- Carries a relay's heat sink upright above the base of a wheeled machine.
- Datum: the base's top face, and the sink's flat face.
- The sink is 120 mm wide and 160 mm tall, and weighs 1.2 kg with its relay. Its lower end hangs 21 mm above the base.
- Its flat face has two M4 threads, 36 mm above the base and 43 mm to each side of the middle. The relay sits on the same face, from 78 mm up.
- Its fins point the other way, over air slots in the base that must stay open.
- The base has two M6 threads, 22 mm out from the flat face and 35 mm to each side.
- Jolts of 5 g over door sills. The face reaches about 80 °C.
- 600 a year.

The air slots lie under the fins, so the foot must turn the other way, out from the flat face. That makes a plain angle, laser-cut and bent once from 3 mm 304.

The upright lies on the sink's face and is 46 mm tall, which stops 32 mm below the relay. It is 106 mm wide, so 10 mm of steel remain beyond each screw's centre. The foot runs 34 mm out and leaves 12 mm behind the M6 centres. Holes of 5 and 7 mm let both pairs of screws find their threads.

At 5 g the sink pulls with about 60 N, and its centre lies 101 mm above the base. The bend then sees 60 × 101 / (106 × 3² / 6) = 38 MPa, which 304 takes easily, also at 80 °C.

The model, in CadQuery:

```python
"""Sink bracket. Its origin lies on the base, under the heat sink's face."""

import cadquery as cq

CAB_Z = 90
SHEET = 1
BASE_T = 3
BASE_Z = CAB_Z + SHEET
BASE_TOP = BASE_Z + BASE_T
BRACKET_T = 3
SINK_AT = (-168, -192, 195)
SINK_PITCH = 86
SINK_SCREW_Z = 130
SINK_BOLTS = [(SINK_AT[0] - 35, -170), (SINK_AT[0] + 35, -170)]


def folded(length, depth, height, t):
    """A right-angled flange with an inner radius of t."""
    return (
        cq.Workplane("YZ")
        .moveTo(2 * t, 0)
        .lineTo(depth, 0)
        .lineTo(depth, t)
        .lineTo(2 * t, t)
        .tangentArcPoint((t, 2 * t), relative=False)
        .lineTo(t, height)
        .lineTo(0, height)
        .lineTo(0, 2 * t)
        .tangentArcPoint((2 * t, 0), relative=False)
        .close()
        .extrude(length / 2, both=True)
    )


t, width, rise = BRACKET_T, SINK_PITCH + 20, SINK_SCREW_Z - BASE_TOP

bolt_holes = (
    cq.Workplane("XY")
    .pushPoints([(x - SINK_AT[0], y - SINK_AT[1]) for x, y in SINK_BOLTS])
    .circle(7 / 2)
    .extrude(t)
)
screw_holes = (
    cq.Workplane("XZ")
    .pushPoints([(s * SINK_PITCH / 2, rise) for s in (-1, 1)])
    .circle(5 / 2)
    .extrude(-t)
)

bracket = folded(width, 2 * t + 28, rise + 10, t).cut(bolt_holes).cut(screw_holes)

result = bracket
```
